Under a platform, a flat forked spring, 12 mm wide and 0.4 thick, holds a ball up in its seat. Design the piece that clamps the spring and stops it from giving way when someone lifts the platform.

Datum: the ball's vertical axis and the underside of the unbent spring, x toward the spring's open end. The spring starts at x = −19 and must be clamped up to x = −13. From there it is free, and in normal use it bends down by 0.56 mm at the ball. On a pull the ball may drop about 0.4 mm more, no further, or it leaves its seat's collar.

M2 threads, 4.3 mm deep, stand in the platform above the spring at x = −15.5, y = ±2.8. The ball's post comes down from x = 0 and leans toward +x. The stage moves, so weight counts. Yearly number: 450.

One block can do both jobs if its top has two levels. It is milled from aluminium 6061-T6, 12 mm wide like the spring.

From x = −19 to −13 the block is 2.5 mm thick and clamps the spring flat. From there to x = −2 its top is 0.7 mm lower. In normal use the spring comes down about 0.44 mm at that end, so it bends freely and its force on the ball is not disturbed. On a pull it comes down another 0.26 mm and meets the block, when the ball has dropped about 0.3 mm. After that the ball bears only 2 mm beyond a support, which is far stiffer.

The block ends at x = −2, short of the post.

Two M2 screws go up through 2.4 mm holes, with countersinks so that no head stands below the block.

The model, in CadQuery:

```python
"""Fork keeper. Clamps the fork, and backs it when the platform is pulled."""

import cadquery as cq

CLEAR = {1.6: 1.8, 2: 2.4, 2.5: 2.9, 3: 3.4, 6: 6.6}
SINK = {2: 4.5, 3: 6.7}
FORK_X = (-19, 3)
FORK_W = 12
FORK_SCREWS = [(-15.5, -2.8), (-15.5, 2.8)]
KEEPER_X, KEEPER_T, KEEPER_GAP = (-13, -2), 2.5, 0.7  # between these places the fork is free to bend

keeper = (
    cq.Workplane("XZ")
    .moveTo(FORK_X[0], -KEEPER_T)
    .lineTo(KEEPER_X[1], -KEEPER_T)
    .lineTo(KEEPER_X[1], -KEEPER_GAP)
    .lineTo(KEEPER_X[0], -KEEPER_GAP)
    .lineTo(KEEPER_X[0], 0)
    .lineTo(FORK_X[0], 0)
    .close()
    .extrude(FORK_W / 2, both=True)
    .faces("<Z")
    .workplane(origin=(0, 0, -KEEPER_T))
    .pushPoints(FORK_SCREWS)
    .cskHole(CLEAR[2], SINK[2], 90)
)

result = keeper
```
